- Landing foot under each motor of a 0.81 kg quadcopter; it also shields the arm's tip in a crash.
- Datum: the motor's axis at the arm's underside, x outward, z up.
- The arm is 5 mm thick and ends at x = 21.5, where it is about 5 mm wide.
- Four M3 motor screws come from below on a 16 mm circle, at 45 degrees to x. Their heads are 5.7 mm across.
- Each screw tightens on a steel sleeve in the foot, 4.5 mm across and 2 mm long, against the arm.
- The lowest screw heads under the craft's body reach z = -4.2 and must stay off rough ground.
- One foot may take a whole landing. 24,000 a year.

I mould the foot in TPU, which absorbs a landing on one corner. It is 11 mm deep, so the body's screw heads stay almost 7 mm off the ground. The underside tapers to a blunt tip under the motor, which puts the landing force close to the axis.

Soft plastic under a motor screw would creep and let the motor loosen, so the screws tighten on the steel sleeves, pressed into 4.3 mm holes. The plastic there is 2.2 mm thick, and the rim of the head squeezes it by the last 0.2 mm to hold the foot. Wells about 6 mm wide let the heads in.

A cup with a 1.6 mm wall wraps the arm's tip and rises 0.3 mm above its top face, so the cup meets an obstacle before the arm does. A tapered hollow in the centre and two pockets, all open toward the arm, core out the thick middle.

The model, in CadQuery:

```python
"""Foot. The origin is on the motor's axis, at the arm's underside. The cup at +x wraps the arm's tip."""

import math
import cadquery as cq

CORNERS = [(-1, -1), (-1, 1), (1, -1), (1, 1)]  # the signs of x and y for the four screws
FOOT_H = 11
MOTOR_PCD = 16  # the standard 16 x 16 motor pattern: four M3, 16 apart across the axis
DRAFT = 1


def four(x, y, about=0):
    return [(about + a * x, b * y) for a, b in CORNERS]


def both_sides(half):
    """Corners (x, y, radius) of one side, followed by their mirror image about the x axis."""
    return half + [(x, -y, r) for x, y, r in reversed(half) if y]


MOTOR_PAD = [(-21, 5.2, 25), (-11.5, 6.3, 5), (-6.4, 12, 4), (0, 8, 4), (6.4, 12, 4), (12.8, 4.6, 7), (21.5, 2.6, 2.4)]
MOTOR_HOLES = four(MOTOR_PCD / 2 * math.sqrt(0.5), MOTOR_PCD / 2 * math.sqrt(0.5))
SHAFT_RELIEF = 7
FOOT_WALL, FOOT_RIM, FOOT_CUP_FROM = 1.6, 5.4, 12.5
FOOT_SLEEVE_D = 4.5
FOOT_SEAT = 2.2
FOOT_PYRAMID = [(0, 36, 16.2), (-9, 2.6, 1.2)]  # z, half length, half width
FOOT_TAIL = [(-20.5, 0, 0), (-20.5, -0.8, 0), (-2, -FOOT_H, 0), (30, -FOOT_H, 0), (30, 0, 0)]


def outline(corners, plane="XY", origin=(0, 0, 0)):
    """The wire of straight lines from corner to corner, each corner rounded by its third number."""
    if sum(a[0] * b[1] - a[1] * b[0] for a, b in zip(corners, corners[1:] + corners[:1])) < 0:
        corners = corners[::-1]
    points = [cq.Vector(x, y) for x, y, _ in corners]
    ends = []
    for k, (p, (_, _, radius)) in enumerate(zip(points, corners)):
        back, on = (points[k - 1] - p).normalized(), (points[(k + 1) % len(points)] - p).normalized()
        half = math.acos(back.dot(on)) / 2
        reach = radius / math.tan(half)
        ends.append((p + back * reach, p + (back + on).normalized() * (radius / math.sin(half) - radius), p + on * reach))
    wire = cq.Workplane(plane, origin=origin).moveTo(ends[-1][2].x, ends[-1][2].y)
    for k, (start, middle, end) in enumerate(ends):
        assert (start - ends[k - 1][2]).dot(points[k] - points[k - 1]) > 0, f"no room for the radius at {corners[k]}"
        wire = wire.lineTo(start.x, start.y)
        if corners[k][2]:
            wire = wire.threePointArc((middle.x, middle.y), (end.x, end.y))
    return wire.close()


def grown(corners, margin):
    """The corners of an outline that runs a margin further out."""
    way = math.copysign(1, sum(a[0] * b[1] - a[1] * b[0] for a, b in zip(corners, corners[1:] + corners[:1])))
    points, result = [cq.Vector(x, y) for x, y, _ in corners], []
    for k, (p, (_, _, radius)) in enumerate(zip(points, corners)):
        a, b = (p - points[k - 1]).normalized(), (points[(k + 1) % len(points)] - p).normalized()
        moved = p + cq.Vector(a.y + b.y, -a.x - b.x) * (way * margin / (1 + a.dot(b)))
        result.append((moved.x, moved.y, radius and radius + margin * math.copysign(1, way * a.cross(b).z)))
    return result


def drafted(corners, z, height, angle=DRAFT):
    """A prism that narrows as it leaves the height z, upward or, with a negative height, downward."""
    prism = outline(corners, origin=(0, 0, z)).extrude(abs(height), taper=angle)
    if height < 0:
        prism = prism.mirror("XY", (0, 0, z))
    return prism


def foot_hollows():
    """A tapered hollow in the centre and two pockets, which core the keel out."""
    hollows = cq.Workplane(obj=cq.Solid.makeCone(SHAFT_RELIEF / 2 - 1.8, SHAFT_RELIEF / 2, 7.5, cq.Vector(0, 0, -7.5)))
    for side in (-1, 1):
        hollows = hollows.union(drafted(both_sides([(side * 5, 1.6, 1), (side * 13, 1.6, 1)]), 0, -3.4, 3))
    return hollows


pad = both_sides([(-26, 5.2, 0), *MOTOR_PAD])
sole = both_sides([(-26, 5.2, 0), *MOTOR_PAD[:-2], (12.9, 4.6 + FOOT_WALL, 5), (21.7 + FOOT_WALL, 2.4 + FOOT_WALL, 3.7)])
rim = [(FOOT_CUP_FROM, -1, 0), (FOOT_CUP_FROM, 1, 0), (FOOT_CUP_FROM + 3.5, FOOT_RIM - 0.1, 2), (30, FOOT_RIM - 0.1, 0), (30, -1, 0)]
cup = (
    drafted(sole, 0, FOOT_RIM)
    .intersect(outline(rim, "XZ", (0, 15, 0)).extrude(30))
    .cut(drafted(grown(pad, 0.15), FOOT_RIM, -FOOT_RIM - 1, 0.6))
)

pyramid = cq.Solid.makeLoft(
    [outline([(u, 0, 0), (0, v, 0), (-u, 0, 0), (0, -v, 0)], origin=(0, 0, z)).val() for z, u, v in FOOT_PYRAMID], True
)
keel = outline([(0, -FOOT_H, 0), (3.4, -FOOT_H, 1.2), (7.5, -5.5, 0), (0, -5.5, 0)], "XZ").revolve(360, (0, 0, 0), (0, 1, 0))
seat = cq.Solid.makeCone(3.15, 3, FOOT_H - FOOT_SEAT, cq.Vector(0, 0, -FOOT_H))
foot = (
    cq.Workplane(obj=pyramid)
    .intersect(drafted(sole, 0, -FOOT_H))
    .intersect(outline(FOOT_TAIL, "XZ", (0, 15, 0)).extrude(30))
    .union(keel)
    .union(cup)
    .cut(foot_hollows())
    .pushPoints(MOTOR_HOLES)
    .hole(FOOT_SLEEVE_D - 0.2)
)
for u, v in MOTOR_HOLES:
    foot = foot.cut(cq.Workplane(obj=seat).translate((u, v, 0)))

result = foot
```
